In an air spring this part lifts one corner of a floating platform. Datum: the face on which a retainer bears, on the axis, z up, mm.
- Load plate: rests at z 12 and is located by its 12.5 mm hole, 6 mm deep and covered above.
- Diaphragm: 1.1 mm thick, centre hole 36.9 mm, clamped above the retainer. An upward bead, 1.6 wide and 2.6 high at radius 19.25, needs 0.6 mm squeeze. The fold's inner wall is 44 mm across.
- Retainer: 44 mm disc with six countersunk M3 holes on a 31 mm circle.
- A fixed post comes up through the retainer. Its 19 mm head fills z 7 to 10 at rest and needs 3 mm free all round. This part rises 6 mm.
- Load 274 N. At 0.7 MPa the retainer stops on the post with 1,374 N.
- Dry air; 1,200 a year.

Nearly everything here is round about one axis, so I turn it from 6061-T6 bar, then drill and tap the six holes.

The body is 44 mm across to fill the fold. Its lower edge is rounded to 1.5 mm, so that it does not cut the diaphragm. A 36 mm boss, 1.1 mm high, meets the retainer metal to metal. The squeeze then comes from the groove alone: 2 mm deep for a 2.6 mm bead, and 2.5 mm wide so that the rubber can spread.

The hollow is 25 mm across for the post's head and its side play, and 10.5 mm deep. That leaves a 1.5 mm crown, which sees 0.75 x 0.7 x 12.5² / 1.5² = 36 MPa as a clamped disc.

The M3 threads are blind, so they cannot leak. Even if they took the whole 1,374 N, each would carry 229 N.

On top a 12 mm spigot, 5.5 mm high, stays below the plate's upper face. Its 2.5 mm chamfer finds the hole.

The model, in build123d:

```python
"""Piston. The boss meets the retainer and sets the bead's squeeze."""

from build123d import *

BASE_H = 25
BASE_T = 2
FOOT_H = 5
FLOOR_Z = FOOT_H + BASE_T
BASE_TOP = FOOT_H + BASE_H
SKIRT = 15
GAP = 2
COVER_T, DAMPING_T, PLATE_T = 1, 1, 6
HEIGHT = BASE_TOP + GAP + SKIRT
PLATE_Z = HEIGHT - COVER_T - DAMPING_T - PLATE_T
BODY_H = 18
LID_T = 5
RUBBER = 1.1
BEAD_GROOVE_W = 2.5
PISTON_BEAD_R = 19.25
PISTON_GROOVE = 2
PISTON_R, PISTON_SINK, PISTON_EDGE, PISTON_BOSS_R, PISTON_SCREW_R = 22, 3, 1.5, 18, 15.5
SPIGOT_D = 12
SPIGOT_H = 5.5
SPIGOT_LEAD = 2.5
RETAINER_SCREWS = 6
BODY_Z = FLOOR_Z + LID_T
BODY_TOP = BODY_Z + BODY_H
RING_H = PLATE_Z - BODY_TOP
PISTON_H = RING_H + PISTON_SINK
SIDE_PLAY = 3
POST_HEAD_D = 19
CAVITY_D, PISTON_CROWN = POST_HEAD_D + 2 * SIDE_PLAY, 1.5
M3_BLIND = (3, 7, 8.5)
TAP_DRILL = {3: 2.5, 4: 3.3, 5: 4.2, 6: 5}
RETAINER_HOLES = [tuple(p.position)[:2] for p in PolarLocations(PISTON_SCREW_R, RETAINER_SCREWS)]
SPIGOT = [(SPIGOT_D / 2, PISTON_H), (SPIGOT_D / 2, PISTON_H + SPIGOT_H - SPIGOT_LEAD), (SPIGOT_D / 2 - SPIGOT_LEAD, PISTON_H + SPIGOT_H)]
UP = (Align.CENTER, Align.CENTER, Align.MIN)


def half_section(outline):
    with BuildSketch(Plane.XZ) as s:
        Polygon((0, outline[0][1]), *outline, (0, outline[-1][1]), align=None)
    return s.sketch


def tapped(size, thread, drill):
    Hole(size / 2, thread)
    Hole(TAP_DRILL[size] / 2, drill)


def disc(d, t, bore=0):
    with BuildPart() as p:
        Cylinder(d / 2, t, align=UP)
        if bore:
            Hole(bore / 2)
    return p.part


def bead_groove(r, depth):
    return disc(2 * r + BEAD_GROOVE_W, depth, 2 * r - BEAD_GROOVE_W)


with BuildPart() as p:
    with Locations((0, 0, RUBBER)):
        Cylinder(PISTON_R, PISTON_H - RUBBER, align=UP)
    fillet(p.edges().sort_by(Axis.Z)[0], PISTON_EDGE)
    Cylinder(PISTON_BOSS_R, RUBBER, align=UP)
    revolve(half_section(SPIGOT))
    add(Pos(Z=RUBBER) * bead_groove(PISTON_BEAD_R, PISTON_GROOVE), mode=Mode.SUBTRACT)
    Cylinder(CAVITY_D / 2, PISTON_H - PISTON_CROWN, align=UP, mode=Mode.SUBTRACT)
    with Locations(*[Pos(h) * Rot(X=180) for h in RETAINER_HOLES]):
        tapped(*M3_BLIND)

result = p.part
```
